The worm brings a grease pump's motor down from 1,400 to 35 rpm. It drives a tin-bronze wheel: 40 teeth, module 2.5, right-handed, 65 mm between axes, 90 N m.

Positions along the worm, from the wheel's axis:

- **Bearings:** two 30204, bore 20; inner rings 14 wide, from ±53.5 outward.
- **Lip seal, motor side:** on 20 diameter, 74.5 to 81.5.
- **Coupling hub, motor side:** bore 14, from 86 to 100.5, key 5 x 5 x 12.
- **Housing:** bores of 47 from ±52 outward.

For assembly the bare worm lies 8 mm aside in the housing, while the wheel, 108 across, is lowered past it. The bearings follow from both ends.

It runs in ISO VG 320 oil and should last 3,000 hours. We have no thread grinder. Quantity: 300 a year.

Without a thread grinder, the flanks must be finished before hardening, and hardening mustn't move them. That points to nitriding. I turn the worm from tempered 31CrMoV9, chase the thread with a form tool, mill the keyway and nitride 0.3 deep to about 60 HRC. Then the journals are ground and the flanks only polished.

A ratio of 40 with 40 teeth means one start. The wheel's pitch diameter is 100, so the worm's is 30 and its tip 35. Laid 8 aside, it clears the wheel by 65 + 8 − 17.5 − 54 = 1.5.

The shank is 23, just under the thread's root of 23.75, so the tool runs out free. Collars of 26 form the bearing shoulders at ±53.5. They take the thrust of 90 / 0.05 = 1.8 kN. With the worm aside they reach 21 from the bore's axis, inside its 23.5.

Undercuts beside the ground seats let the grinding wheel run out. The shaft steps down to 14 at 86, where the hub stops.

The model, in build123d:

```python
"""Worm. Along z, with the middle of the thread at z = 0 and the keyway toward +x.

For want of a thread grinder its flanks are finished before nitriding, which doesn't move them, and polished after it"""

from math import pi, radians, tan
from build123d import *

X = Vector(1, 0, 0)
Z = Vector(0, 0, 1)
KEYS = {14: (5, 5, 3, 2.3), 24: (8, 7, 4, 3.3), 30: (8, 7, 4, 3.3), 32: (10, 8, 5, 3.3)}  # DIN 6885: width, height, depth in shaft and hub
KEYWAY_R = 0.5
K6, G6 = 0.007, 0.01  # what a pressed bearing's journal has over its nominal radius, and a sliding seat under it
RELIEF_R, RELIEF_DEPTH, RELIEF_W, RELIEF_RAMP = 0.8, 0.3, 2.5, 15  # DIN 509 E, at the shoulder of each ground seat
CENTRE_D = 5
MODULE = 2.5
PRESSURE_ANGLE = 20
WORM_PD, WORM_THREAD_L, WORM_SHANK_D = 30, 44, 23
WORM_COLLAR_D, WORM_COLLAR_L = 26, 8
LEAD = pi * MODULE
THREAD_START = -LEAD / 4  # where a gap passes the keyway's side, so that one faces the wheel
WORM_BEARING = (20, 47, 15.25)
WORM_CONE_W = 14
WORM_SHOULDER_X, WORM_STEP_X = 53.5, -86
COUPLING_HUB_L = 14.5
WORM_END_X, WORM_TAIL_X = WORM_STEP_X - COUPLING_HUB_L, WORM_SHOULDER_X + WORM_CONE_W + 1
WORM_KEY_L = 12
INPUT_D = 14
WORM_KEY_X = (WORM_END_X + WORM_STEP_X) / 2


def put(at, way=Z, x=None):
    """The place whose z runs along way."""
    return Plane(origin=at, z_dir=way, x_dir=x).location


def outline(points, plane=Plane.XY):
    """A sketch through points (u, v), or (u, v, radius) where the corner is rounded."""
    with BuildSketch(plane) as sketch:
        with BuildLine():
            Polyline(*[p[:2] for p in points], close=True)
        make_face()
        for u, v, radius in (p for p in points if len(p) == 3):
            fillet(sketch.vertices().sort_by_distance((u, v, 0))[0], radius)
    return sketch.sketch


def section(points, zero=0):
    """Half section (r, z) of a round piece whose origin lies at the height zero."""
    return outline([(p[0], p[1] - zero, *p[2:]) for p in points], Plane.XZ)


def cut(shape, *places):
    """Takes shape from the piece being built, at each place."""
    with Locations(*(places or [Pos()])):
        add(shape, mode=Mode.SUBTRACT)


def key_place(d, z):
    """Where the key lies in a shaft of diameter d along z: on its +x side."""
    return put((d / 2 - KEYS[d][2], 0, z), X, Z)


def relief(r, shoulder, way, depth=RELIEF_DEPTH, width=RELIEF_W, ramp=RELIEF_RAMP):
    """Rising points of the undercut between a seat and its shoulder; the seat lies above it (way 1) or below (-1). In a bore the depth is negative."""
    root, floor = round(r - depth, 1), round(width - abs(depth) / tan(radians(ramp)), 1)
    return [(root, shoulder, RELIEF_R), (root, shoulder + way * floor), (r, shoulder + way * width)][::way]


def centre_hole(end, way):
    """Points of the 60 degree centre in a shaft's lower (way 1) or upper (-1) end."""
    return [(0, end + way * CENTRE_D / 2 / tan(radians(30))), (CENTRE_D / 2, end)][::way]


def keyway(shaft_d, length):
    """The room of a key in its shaft, with the floor at z = 0."""
    width, height, _, _ = KEYS[shaft_d]
    with BuildPart() as room:
        with BuildSketch():
            SlotOverall(length, width)
        extrude(amount=height)
        fillet(room.edges().group_by(Axis.Z)[0], KEYWAY_R)
    return room.part


def worm_blank():
    journal, end, collar = WORM_BEARING[0] / 2 + K6, INPUT_D / 2 - G6, WORM_SHOULDER_X - WORM_COLLAR_L
    half = [(WORM_PD / 2 + MODULE, WORM_THREAD_L / 2 - 3), (WORM_SHANK_D / 2, WORM_THREAD_L / 2 + 2), (WORM_SHANK_D / 2, collar - 3), (WORM_COLLAR_D / 2, collar),
            (WORM_COLLAR_D / 2, WORM_SHOULDER_X), *relief(journal, WORM_SHOULDER_X, 1)]
    with BuildPart() as blank:
        revolve(section([*centre_hole(WORM_END_X, 1), (end - 1, WORM_END_X), (end, WORM_END_X + 1), *relief(end, WORM_STEP_X, -1), (journal - 1, WORM_STEP_X), (journal, WORM_STEP_X + 2),
                         *[(r, -z, *corner) for r, z, *corner in half[::-1]], *half, (journal, WORM_TAIL_X - 1), (journal - 1, WORM_TAIL_X), *centre_hole(WORM_TAIL_X, -1)]), Axis.Z)
    return blank.part


tip, root, flank = WORM_PD / 2 + MODULE, WORM_PD / 2 - 1.25 * MODULE, tan(radians(PRESSURE_ANGLE))
gap = [(r, THREAD_START + side * (LEAD / 4 + (r - WORM_PD / 2) * flank)) for r, side in ((root, -1), (tip + 0.5, -1), (tip + 0.5, 1), (root, 1))]
with BuildPart() as turn:
    with BuildLine() as path:
        Helix(LEAD, LEAD, WORM_PD / 2, center=(0, 0, THREAD_START))
    sweep(section(gap), path.wire(), is_frenet=True)
with BuildPart() as worm:
    add(worm_blank())
    for k in range(-4, 4):
        cut(turn.part, (0, 0, k * LEAD))
    cut(keyway(INPUT_D, WORM_KEY_L), key_place(INPUT_D, WORM_KEY_X))

result = worm.part
```
